The stowed gun and lance of a pressure washer stand nozzle down in this piece, low on the left flank, and load it with 15 N. Taking the end of the flank's screw boss as datum (8.5 mm across, 3.3 mm pilot hole, standing 13 mm out from the flank), the nozzle's tip rests 34 mm to the rear, 20 mm further out and 18 mm lower; the lance leans 1.4 degrees with its top toward the machine, and the nozzle is 17 mm across at the tip and 30 mm just above it. The flank draws in toward the front by 2.9 degrees. It also has a slot 16.6 mm wide and 2.2 mm high, 26 mm to the rear of the boss and 20 mm below it, and from 54 mm to the rear it stands 2 mm further out; the ground is 45 mm below the datum, and 60,000 pieces are needed a year.

The nozzle stands 34 mm beside the only screw, so its weight tries to turn the piece: 15 N x 34 mm = 0.5 N m. Friction under one screw in plastic isn't a safe stop. I run the floor on as a tab, 16 mm wide and 2.2 mm thick, which enters the flank's slot 26 mm from the screw and takes about 20 N. The tab tapers, so it goes in easily and seats without play in height.

The rest is a PP cup with 2.5 mm walls, open at the top and toward the machine, and moulded in one outward pull. It is about 35 mm deep, so the nozzle can't be knocked out sideways. Its floor slopes 1.4 degrees to meet the nozzle squarely.

The boss enters a 13.5 mm post by 6 mm. The screw clamps a 3 mm floor there, and the driver reaches it through the post's bore. The cup's open edge follows the flank at 0.3 to 0.5 mm and steps clear of the raised part behind.

The part in CadQuery (millimetres):

```python
"""Lance holder, in its place on the machine: x runs from the left flank inward, y to the rear, z up.

The origin is on the ground in the machine's mid-plane; the brief's datum, the end of the screw boss, is CUP_SCREW.
"""

from math import atan, degrees, radians, tan
import cadquery as cq

WALL, THIN, DRAFT = 2.5, 2, 0.6
SCREW = 4.2
POST_BORE, POST_FLOOR, BOSS_D = 9.5, 3, 8.5
HALF_WIDTH = 146
WAIST_Z = 267
LEAN = 0.024
SKIRT_Z = 62
SKIRT_X = HALF_WIDTH + LEAN * (WAIST_Z - SKIRT_Z)
CUP_SCREW, CUP_TAB, TAB_WIDTH, TAB_THICK = cq.Vector(-162, -46, 45), cq.Vector(-152, -20, 25.1), 16, 2.2
GUN_AT = cq.Location((-166, -12, 691), (0, degrees(atan(LEAN)), 0))
NOZZLE_Z = -608
SLEEVE_END = 56
CUP_FLOOR = cq.Vector((GUN_AT * cq.Location((0, 0, NOZZLE_Z - SLEEVE_END))).toTuple()[0])


def peg(plane, dx, d, length, draft=0):
    """A round boss or hole on the screw's axis that narrows by its draft."""
    start = CUP_SCREW + cq.Vector(dx, 0, 0)
    return cq.Workplane(plane, origin=start.toTuple()).circle(d / 2).extrude(length, taper=draft)


def cup_tab():
    return (
        cq.Workplane("YZ", origin=CUP_TAB.toTuple())
        .rect(TAB_WIDTH, TAB_THICK)
        .extrude(9, taper=DRAFT)
        .faces(">X")
        .edges()
        .fillet(0.6)
    )


def cup_form(t):
    slope, x = degrees(atan(LEAN)), -146
    low = CUP_FLOOR.z - WALL - LEAN * (x + WALL - CUP_FLOOR.x)
    outline = cq.Sketch().rect(90 - low - 2 * t, 90 - 2 * t).vertices().fillet(6 - t)
    return (
        cq.Workplane("ZY", origin=(x + t, -35, (low + 90) / 2))
        .placeSketch(outline)
        .extrude(60, taper=slope)
        .faces("<X")
        .edges()
        .fillet(4.5 - t)
    )


def cup_rim():
    return (
        cq.Workplane("XY")
        .polyline([(-146.7, -90), (-SKIRT_X - 0.3, -4), (-154, 0), (-154, 20), (-100, 20), (-100, -90)])
        .close()
        .extrude(100)
    )


def cup_bore():
    """The room for the screw's head and the driver, behind the floor of the post."""
    return peg("ZY", -POST_FLOOR, POST_BORE, 60, -0.5)


def cup_top():
    return (
        cq.Workplane("XZ", origin=(0, 20, 0))
        .polyline([(-140, SKIRT_Z), (-220, SKIRT_Z - 80 * tan(radians(DRAFT))), (-220, 100), (-140, 100)])
        .close()
        .extrude(110)
    )


holder = (
    cup_form(0)
    .cut(cup_form(WALL))
    .cut(cup_rim())
    .union(peg("ZY", 6, POST_BORE + 2 * THIN, 49, -0.5))
    .union(cup_tab())
    .cut(cup_bore())
    .cut(peg("YZ", 0, BOSS_D + 0.2, 7, -0.5))
    .cut(peg("ZY", 0, SCREW + 0.4, 4))
    .cut(cup_top())
)

result = holder
```
